- Transmits the thumb's push from a pipette's spindle to the plastic bar that carries its pistons, and lifts the spindle again.
- Datum: the rod's lower end, inside the bar. The bar encloses it up to 4.8 mm, within a boss 7.2 mm across, and must never come loose.
- A reamed guide, 3.00 mm bore and 35 mm long, starts at 6.3 mm with the rod raised. The guide goes on over the upper end. Play in it becomes volume error, so it should be about 0.03 mm.
- A return spring pushes up on an M3 washer whose top face is at 60.8 mm, with under 2 N.
- The spindle's flat foot rests on the upper end at 67.3 mm. It is only in contact, because the head comes off there. It turns on the rod while the volume is set, under at most 12 N, and should turn easily.
- Worst push: 40 N. Stroke 18 mm.
- Damp air, grease, 4 to 40 °C. Quantity: 20,000 a year.

This is a headed pin 67.3 mm long. Cold heading forms the head from wire with little waste at 20,000 a year, and stainless 304 stands the damp.

The head, 4.8 mm across and 1.2 mm thick, is for the bar to be moulded round. It spreads the push over the plastic and cannot pull out.

The shank is ground centreless to 2.97 mm, which gives the 0.03 mm of play in the guide. Wire as drawn would not hold that.

The upper end tapers to a flat 1.4 mm across. It finds the guide's bore at assembly, and it keeps the spindle's friction close to the axis: 2/3 × 0.2 × 12 × 0.7 = 1.1 N·mm. At 40 N this face is also the most heavily loaded section, 40 / 1.54 = 26 MPa, which is low for the steel.

A turned groove, 2.3 mm in diameter, takes a standard E-clip directly above the washer, so the spring can lift the rod.

The model, in CadQuery:

```python
"""Piston rod."""

import cadquery as cq

MODULE_Z = 76
ROD_D = 3
ROD_PLAY = 0.03
ROD_Z = 64.7
E_CLIP_D = 2.3
HANDLE_Z = 162
SPINDLE_Z = 46
WASHER_Z = 39
WASHER_T = 0.5
RISE = HANDLE_Z - MODULE_Z
ROD_L, ROD_GROOVE = RISE + SPINDLE_Z - ROD_Z, [RISE + WASHER_Z + WASHER_T - ROD_Z + z for z in (-0.05, 0.6)]


def turned(*points):
    """Revolves (radius, z) corners about Z."""
    return cq.Workplane("XZ").polyline(points).close().revolve(360, (0, 0, 0), (0, 1, 0))


def tube(inner, outer, z0, z1):
    return turned((inner, z0), (outer, z0), (outer, z1), (inner, z1))


def rod_profile():
    r = (ROD_D - ROD_PLAY) / 2
    return [(0, 0), (2.2, 0), (2.4, 0.2), (2.4, 1), (2.2, 1.2), (r + 0.1, 1.2), (r, 1.3), (r, ROD_L - 0.8), (0.7, ROD_L), (0, ROD_L)]


# its small end face bears on the spindle's foot; groove for DIN 6799
rod = turned(*rod_profile()).cut(tube(E_CLIP_D / 2, ROD_D, *ROD_GROOVE))

result = rod
```
